Two bodies of a pool cleaner are bolted together through a pair of these parts, back to back. Distances are from the plane where the pair meets, heights from the floor, and y from the middle. Four posts of 11.6 mm end 3 mm from that plane, at y = ±60, height 98, and y = ±98, height 43; an M5 bolt runs through each. Their positions scatter with moulding shrinkage. Two 10 mm axles pass through at y = ±180, height 51, and the rollers' bushes end 14.5 mm from the plane. Toothed tracks 26 mm wide and 64 mm across their ribs run round both axles, starting 16 mm from the plane; they must be guarded above and kept from creeping off. The wheels that carry them have 68 mm flanges, which start 42.5 mm from the plane. An 8 mm rope is tied on at y = 0, height 157. Lifting puts 240 N in each lower bolt. Sun and chlorinated water act on it. Yearly need: 6,000.

The joint needs a flat plate with sockets, and the tracks need a cover, so one shallow tray does both. It is moulded in ASA, which stands sun and pool water.

The posts bear on the 3 mm face, and the bolts clamp the pair between them; the bending never has to pass through thin ribs. Each socket is 12.6 mm wide. This leaves about 0.9 mm for the shrinkage of both mouldings, since a close fit on four posts would bind.

The axle bosses end 13 mm from the plane and leave each roller 1.5 mm on this side. Three ribs round each axle reach to 14 mm, 2 mm short of the track, and stop it creeping off its wheel. The tray's upper edge runs on as a lip to 41.5 mm, over the track's upper run.

A rounded ear with an 11 mm hole rises above the hump for the rope. The lip lies behind that ear, so a slide in the mould forms this region.

The part in CadQuery (millimetres):

```python
"""Centre support. x is the brief's y; y runs up from the axles, 51 above the floor; z = 0 is the plane where the pair meets, and the tray lies on its -z side."""

import math
import cadquery as cq

WIDTH = 845
AXLE_Y, AXLE_Z = 180, 51
DRAFT, SHUT_OFF = 0.6, 3  # degrees, on all mouldings, and on edges where a mould's halves shut on each other
ROOT_R = 1
SIGNS = (1, -1)
WALL = 3
POSTS = [(s * y, z) for y, z in ((60, 98), (98, 43)) for s in SIGNS]  # the four posts and their bolts: y, height
POST_D = 11
END_R, COVER_LOW, HUMP_Y, HUMP_Z = 37, 25, 117, 145
COVER_WALL, LIP_END = 2.5, 186
CENTRE_RIM, CENTRE_LIP, CENTRE_EDGE_R, CENTRE_BOSS = 14, 41.5, 4, 13  # the bosses leave each roller 1.5 mm on this side
CENTRE_SOCKET = POST_D + 1.6  # 0.9 wider than the post's end in it, about 0.4 all round, for the shrinkage of both mouldings
ROPE_EYE_Z, ROPE_D = 157, 8
GUIDE_R = 28.5
GUIDE_ANGLES = (-55, 0, 55)
AXLE_D = 10


def upright(d, spots, z0, z1, draft=DRAFT):
    """Round bosses or core pins, d across at z0, that narrow toward z1."""
    return cq.Workplane("XY", origin=(0, 0, z0)).pushPoints(spots).circle(d / 2).extrude(z1 - z0, taper=draft)


def side_outline(inset):
    """The tray's outline, about the middle between the axles, drawn in by inset."""
    top, low = END_R - inset, COVER_LOW - AXLE_Z + inset
    low_x = AXLE_Y - math.sqrt(top**2 - low**2)  # where the round ends meet the lower edge
    hump_x = HUMP_Y - inset * 0.4
    wire = (
        cq.Workplane("XY")
        .moveTo(low_x, low)
        .threePointArc((AXLE_Y + top, 0), (AXLE_Y, top))
        .lineTo(hump_x, top)
        .threePointArc((0, HUMP_Z - AXLE_Z - inset), (-hump_x, top))
        .lineTo(-AXLE_Y, top)
        .threePointArc((-AXLE_Y - top, 0), (-low_x, low))
        .close()
        .val()
    )
    corners = cq.selectors.BoxSelector((1 - AXLE_Y, low - 1, -1), (AXLE_Y - 1, top + 1, 1))
    return cq.Sketch().face(wire).vertices(corners).fillet(8 + inset)


def tray(inset, z1, edge):
    """The outline drawn from the lip's end up to z1, with its upper edge rounded."""
    return (
        cq.Workplane("XY", origin=(0, 0, -CENTRE_LIP))
        .placeSketch(side_outline(inset))
        .extrude(z1 + CENTRE_LIP, taper=DRAFT)
        .faces(">Z")
        .edges()
        .fillet(edge)
    )


POST_SPOTS = [(y, z - AXLE_Z) for y, z in POSTS]
AXLE_SPOTS = [(s * AXLE_Y, 0) for s in SIGNS]

# A shallow tray whose upper edge runs on as a lip over the track; z = 0 is its face
lip_room = (
    cq.Workplane("XY", origin=(0, HUMP_Z + END_R - 12, -CENTRE_RIM))
    .rect(2 * LIP_END, 2 * HUMP_Z)
    .extrude(CENTRE_RIM - CENTRE_LIP, taper=SHUT_OFF)
)
room = cq.Workplane("XY", origin=(0, 0, -CENTRE_RIM)).rect(WIDTH, WIDTH).extrude(CENTRE_RIM + 1).union(lip_room)
guides = (
    cq.Workplane("XY", origin=(AXLE_Y, 0, -2.5))
    .polarArray(GUIDE_R + 3.5, GUIDE_ANGLES[0], GUIDE_ANGLES[-1] - GUIDE_ANGLES[0], len(GUIDE_ANGLES))
    .rect(7, 1.8)
    .extrude(2.5 - CENTRE_RIM, taper=DRAFT)
)
support = (
    tray(0, 0, CENTRE_EDGE_R)
    .cut(tray(COVER_WALL, -WALL, CENTRE_EDGE_R - COVER_WALL))
    .intersect(room)
    .union(guides)
    .union(guides.rotate((0, 0, 0), (0, 0, 1), 180))
)

# Bosses for the posts and axles, rounded at their roots
support = (
    support.union(upright(CENTRE_SOCKET + 4.4, POST_SPOTS, -1, -9))
    .union(upright(17, AXLE_SPOTS, -1, -CENTRE_BOSS))
    .edges("%CIRCLE")
    .filter(lambda e: e.IsClosed() and abs(e.Center().z + WALL) < 0.01)
    .fillet(ROOT_R)
)
support = (
    support.cut(upright(CENTRE_SOCKET, POST_SPOTS, -9, -WALL))
    .cut(upright(5.5, POST_SPOTS, 0, -WALL, 0))
    .cut(upright(AXLE_D + 0.2, AXLE_SPOTS, 0, -CENTRE_RIM - 1, 0))
)

# the rope's eye
eye = (0, ROPE_EYE_Z - AXLE_Z)
pad = cq.Workplane("XY", origin=(0, eye[1] - 5, -WALL)).rect(26, 36).extrude(WALL).edges("|Z").fillet(12)
support = support.union(pad).cut(upright(ROPE_D + 3, [eye], 0, -WALL, 0))

result = support
```
